When a pipetting head slides into its machine, two of these parts must enter the open forks of a drive plate, which then lifts all the pistons by them; together they carry 400 N. Each screws into an M5 thread through a 7.5 mm plate, 27 mm either side of the centre, with a rubber sheet directly under that plate. The drive plate above is 10 mm thick with slots 8.6 mm wide, and a 40 mm tube stands on its middle; every millimetre of lost motion costs 7 µL per channel, and 400 are needed a year.

Turned from 303 bar, the stud is a shoulder screw: an 8 mm neck for the 8.6 mm slot and a 12 mm head that overlaps the fork by 1.7 mm on each side. The tube leaves 7 mm from the stud's axis, so a 6 mm head radius clears it by 1 mm.

The neck is 10.1 mm long for a 10 mm plate. It needs some play to slide in, and 0.1 mm costs 0.7 µL, which the drive can take up before it draws liquid. A 0.5 mm chamfer under the head eases the entry.

The thread is 7 mm long and so ends inside the plate, short of the rubber. A relief 3.9 mm in diameter lets the shoulder seat fully. It is also the weakest section: 200 N on 11.9 mm² is 17 MPa.

A slot 1.5 mm wide in the head takes a screwdriver.

The part in build123d (millimetres):

```python
"""Drive stud."""

from build123d import *

BELOW = (Align.CENTER, Align.CENTER, Align.MAX)
LEAD_IN = 0.5
STUD_NECK_D = 8
STUD_HEAD_D = 12
STUD_HEAD_T = 4
STUD_THREAD_L = 7
STUD_PLAY = 0.1
STUD_RELIEF_D, STUD_RELIEF_L, STUD_SLOT_W, STUD_SLOT_DEPTH = 3.9, 1.5, 1.5, 1.5
DRIVE_T = 10


def threaded_end(size, length, relief):
    """Corners of a thread that ends in a relief under a shoulder at z = 0."""
    return [(size - 2 * LEAD_IN, -length), (size, LEAD_IN - length), (size, -STUD_RELIEF_L), (relief, -STUD_RELIEF_L), (relief, 0)]


def turned(profile, bore=0):
    """A round piece about z through corners given as (diameter, height)."""
    with BuildPart() as piece:
        with BuildSketch(Plane.XZ):
            Polygon((bore / 2, profile[0][1]), *[(d / 2, z) for d, z in profile], (bore / 2, profile[-1][1]), align=None)
        revolve(axis=Axis.Z)
    return piece.part


def stud_profile():
    neck = DRIVE_T + STUD_PLAY
    return threaded_end(5, STUD_THREAD_L, STUD_RELIEF_D) + [
        (STUD_NECK_D, 0), (STUD_NECK_D, neck), (STUD_HEAD_D - 2 * LEAD_IN, neck), (STUD_HEAD_D, neck + LEAD_IN), (STUD_HEAD_D, neck + STUD_HEAD_T)]


profile = stud_profile()

with BuildPart() as stud:
    add(turned(profile))
    with Locations((0, 0, profile[-1][1])):  # screwdriver slot
        Box(2 * profile[-1][0], STUD_SLOT_W, STUD_SLOT_DEPTH, align=BELOW, mode=Mode.SUBTRACT)

result = stud.part
```
